In a micro servo's gear train, this pinion passes up to 4.6 mN m, at motor stall, from an acetal wheel to the next gear, and turns at up to 5,900 rpm, unloaded, running free on a fixed, hardened 1 mm pin.

Heights from its lower end. It rests on a plastic thrust face at 0, and another gear rests on it at 2.1 mm. The acetal wheel fills 0 to 0.8 mm and turns with it; that wheel's bore is 2.40 mm across and has twelve slots shaped for module 0.2 teeth with a shift of +0.4. The driven wheel has 48 teeth, module 0.2, 20 degrees, shift -0.4, stands 6.0 mm away and spans 1.05 to 1.85 mm. The ratio is 4:1. Grease is put in once, for 50 flying hours. Quantity: 30,000 a year.

A gear that spins on a hardened pin with one charge of grease is its own bearing, so I make it of phosphor bronze. Drawn pinion wire brings the twelve teeth ready-made; the lathe only has to drill, ream, turn down and part off.

The teeth run the full 2.1 mm length. Over the lowest 0.8 mm they are turned down to 2.48 mm, which leaves twelve stubs that fit the wheel's slots and are 0.08 mm tight in its 2.40 mm bore. A shoulder of full teeth, 2.96 mm across, stops the wheel at the right height.

The bore is 1.03 mm, so there is 0.03 mm of play on the pin for grease and for what the pressed wheel closes. Half a millimetre of metal remains under the tooth roots. The +0.4 shift keeps a 12-tooth pinion from being undercut. Each tooth carries 4.6 / 1.2 = 3.8 N.

The model, in CadQuery:

```python
"""First pinion."""

import math
import cadquery as cq

FINE_PINION = (0.2, 12)
PRESSURE_ANGLE, SHIFT, BACKLASH = 20, 0.4, 0.02  # pinions are shifted out, wheels in
DECK_FLOOR_Z = 14.7
DECK_FLOOR_T = 0.8
THRUST_H = 0.15
FIRST_FACE = 0.8
SECOND_FACE = 0.8
GEAR_GAP = 0.25
TRAY_Z = DECK_FLOOR_Z + DECK_FLOOR_T
FIRST_Z = TRAY_Z + THRUST_H
SECOND_Z = FIRST_Z + FIRST_FACE + GEAR_GAP
THIRD_Z = SECOND_Z + SECOND_FACE + GEAR_GAP
FIRST_L = THIRD_Z - FIRST_Z
BORE_LEAD = 0.08
RUN_PLAY = 0.03
ACETAL_PRESS = 0.08
STEM_ROOT_R = 0.15
PIN_D = 1


def polar(r, angle):
    return r * math.cos(angle), r * math.sin(angle)


def pitch_radius(gear):
    module, teeth = gear
    return module * teeth / 2


def tip_radius(gear, shift):
    return pitch_radius(gear) + gear[0] * (1 + shift)


def gear_outline(gear, shift, backlash=BACKLASH):
    """Involute teeth, one of them centred on +x."""
    module, teeth = gear
    pressure = math.radians(PRESSURE_ANGLE)
    base, tip = pitch_radius(gear) * math.cos(pressure), tip_radius(gear, shift)
    root = tip - 2.25 * module
    involute = lambda a: math.tan(a) - a
    at_pitch = (math.pi / 2 + 2 * shift * math.tan(pressure) - backlash / module) / teeth
    half = lambda r: at_pitch + involute(pressure) - involute(math.acos(min(base / r, 1)))
    radii = (root, (root + tip) / 2, tip)
    outline = cq.Workplane("XY")
    for k in range(teeth):
        mid = 2 * math.pi * k / teeth
        rising, falling = ([polar(r, mid + side * half(r)) for r in radii] for side in (-1, 1))
        outline = outline.lineTo(*rising[0]) if k else outline.moveTo(*rising[0])
        outline = (
            outline.threePointArc(rising[1], rising[2])
            .lineTo(*falling[2])
            .threePointArc(falling[1], falling[0])
        )
    return outline.close()


gear = FINE_PINION
face = FIRST_FACE
length = FIRST_L
bore_d = PIN_D + RUN_PLAY
press = ACETAL_PRESS

seat, tip = pitch_radius(gear) + press / 2, tip_radius(gear, SHIFT)

# the teeth are turned down to the press seat below the face
turned = (
    cq.Workplane("XZ")
    .polyline([(seat - BORE_LEAD, 0), (seat, BORE_LEAD), (seat, face), (2 * tip, face), (2 * tip, 0)])
    .close()
    .revolve(360, (0, 0, 0), (0, 1, 0))
)

result = (
    gear_outline(gear, SHIFT)
    .extrude(length)
    .cut(turned)
    .faces(">Z")
    .workplane(origin=(0, 0, length))
    .cskHole(bore_d, bore_d + 2 * STEM_ROOT_R, 90)
    .faces("<Z")
    .edges(cq.selectors.NearestToPointSelector((0, 0, 0)))
    .chamfer(BORE_LEAD)
)
```
